- Upright at a front corner of a test frame; one design serves left and right. Four are needed a year.
- It stands on a flat plate and is held from below by four M8 screws on a 40 mm square.
- The top rail, 80 x 80, butts on its inner face with its top 1,200 mm above the plate, flush with the post. Its two M8 end screws lie 20 mm below the top, 20 mm to each side of the post's middle.
- A side rail, 40 wide and 80 high, butts on the rear face, also flush on top and centred 20 mm outboard of the post's middle. Its M8 end screws lie 20 and 60 mm below the top.
- Both rails' screws can be reached only from the opposite face of the post.
- Corner brackets hold with M8 screws in rows 40 mm apart on the inner and outer faces.
- A lid may be screwed on top with two M8 screws, diagonally on the 40 mm square. Where there is none, a plastic cap covers the sawn end; its two pegs press into the other two cores, 6.8 mm wide.
- Load: about 620 N along the post, reversing.

Every neighbour holds on a 40 mm pitch, which slotted 80 x 80 profile offers on all four sides and in its four end cores. It is 6063-T6, sawn to 1,200 mm and drilled in a jig. The slot lips are solid, since the reversing load passes through the brackets' screws.

All four cores are tapped M8 at the bottom, 20 mm deep. At the top only two diagonal ones are tapped, for the lid; the other two stay plain for the plastic cap's pegs.

Four 7 mm holes cross the post near its top: two from side to side for the top rail's screws, two from front to back for the side rail's. They let a hex key through. The upper ones begin 16.5 mm below the top, so the lid's threads stop at 16 mm.

The model, in CadQuery:

```python
"""Front post."""

import cadquery as cq

M8 = 8
CELL, POST = 40, 80
SLOT_W, SLOT_LIP, SLOT_ROOM, SLOT_KNEE, SLOT_DEEP, WEB = 8.2, 4.5, 20, 8.5, 12.25, 2
CORE_D, CORE_W, PROFILE_R = 6.8, 13, 3
KEY_HOLE = 7  # lets a hex key through to a slot screw
FRONT_POST_L = 1200


def pm(size):
    return -size / 2, size / 2


PAIR = pm(CELL)
POST_CAP_SCREWS = [(u, u) for u in PAIR]

# Slotted section: slots, cores, corner chambers and the middle chamber
mouth, room, knee = SLOT_W / 2, SLOT_ROOM / 2, SLOT_KNEE
flank = [
    (mouth + 0.6, 0), (mouth, 0.6), (mouth, SLOT_LIP), (room, SLOT_LIP),
    (room, knee), (room + knee - SLOT_DEEP, SLOT_DEEP),
]
slot = flank + [(-u, d) for u, d in reversed(flank)]
neck, belly, corner = CELL / 2 - room - WEB, (CELL - CORE_W) / 2, CELL / 2 - room - 2 * WEB
arm = [(neck, WEB), (neck, knee + 0.9), (belly, knee + 0.9 + belly - neck), (belly, POST / 2)]
chamber = arm + [(-u, d) for u, d in reversed(arm)]

face = -POST / 2
side = cq.Workplane("XY").polyline([(u, face + d) for u, d in chamber]).close()
for u0 in PAIR:
    side = side.polyline([(u0 + u, face + d) for u, d in slot]).close()
side = side.extrude(FRONT_POST_L)

part = (
    cq.Workplane("XY")
    .rect(POST, POST)
    .extrude(FRONT_POST_L)
    .edges("|Z")
    .fillet(PROFILE_R)
)
for turn in (0, 90, 180, 270):
    part = part.cut(side.rotate((0, 0, 0), (0, 0, 1), turn))

core_holes = cq.Workplane("XY").rarray(CELL, CELL, 2, 2).circle(CORE_D / 2).extrude(FRONT_POST_L)
corner_spacing = POST - 2 * WEB - corner
corner_chambers = (
    cq.Workplane("XY")
    .rarray(corner_spacing, corner_spacing, 2, 2)
    .rect(corner, corner)
    .extrude(FRONT_POST_L)
)
part = part.cut(core_holes).cut(corner_chambers)

# End threads
foot_threads = cq.Workplane("XY").rarray(CELL, CELL, 2, 2).circle(M8 / 2).extrude(20)
cap_threads = (
    cq.Workplane("XY", origin=(0, 0, FRONT_POST_L))
    .pushPoints(POST_CAP_SCREWS)
    .circle(M8 / 2)
    .extrude(-16)
)
part = part.cut(foot_threads).cut(cap_threads)

# Key holes
keys_y = (
    cq.Workplane("XZ")
    .pushPoints([(CELL / 2, FRONT_POST_L - CELL + z) for z in PAIR])
    .circle(KEY_HOLE / 2)
    .extrude(POST / 2, both=True)
)
keys_x = (
    cq.Workplane("YZ")
    .pushPoints([(y, FRONT_POST_L - CELL / 2) for y in PAIR])
    .circle(KEY_HOLE / 2)
    .extrude(POST / 2, both=True)
)

result = part.cut(keys_y).cut(keys_x)
```
